We need a cover for the underside of a robot arm's foot. It keeps dust and splashes away from the wiring, and comes off when the earth terminals have to be reached.

The foot has a round recess, Ø156 and 5 mm deep. In its floor are eight M3 threads, equally spaced on Ø147. Inside them lies an O-ring of 1.5 mm cord, Ø136 inside, which stands 0.3 mm proud of the floor. The foot is bolted flat on a pedestal, so nothing may project from the recess. The cover carries no load beyond squeezing the O-ring. 500 a year.

A flat disc does the job, so I cut it by laser from 5052 sheet, with no forming and no tool.

The recess's depth settles the thickness. A button-head M3 is 1.65 mm high, so on 3 mm sheet the stack is 4.65 mm and stays 0.35 mm inside the recess. On 4 mm sheet the heads would stand out and lift the foot off its pedestal. Countersunk screws would allow thicker sheet, but they add an operation on eight holes.

The disc is Ø155.4, which leaves 0.3 mm all round to drop it in. The holes are Ø3.4. The screws are 56 mm apart and close to the O-ring, so the sheet presses it down without a stiffening rib.

The model, in CadQuery:

```python
"""Base cover."""

import cadquery as cq

CLEARANCE_HOLE = {2: 2.4, 2.5: 2.9, 3: 3.4, 4: 4.5, 5: 5.5, 6: 6.6, 8: 9}
EDGE = 0.3
COVER = 78
COVER_SHEET = 3
COVER_CIRCLE = 73.5
COVER_SCREWS = 8


def make_base_cover():
    return (
        cq.Workplane("XY")
        .circle(COVER - EDGE)
        .polarArray(COVER_CIRCLE, 0, 360, COVER_SCREWS)
        .circle(CLEARANCE_HOLE[3] / 2)
        .extrude(COVER_SHEET)
    )


result = make_base_cover()
```
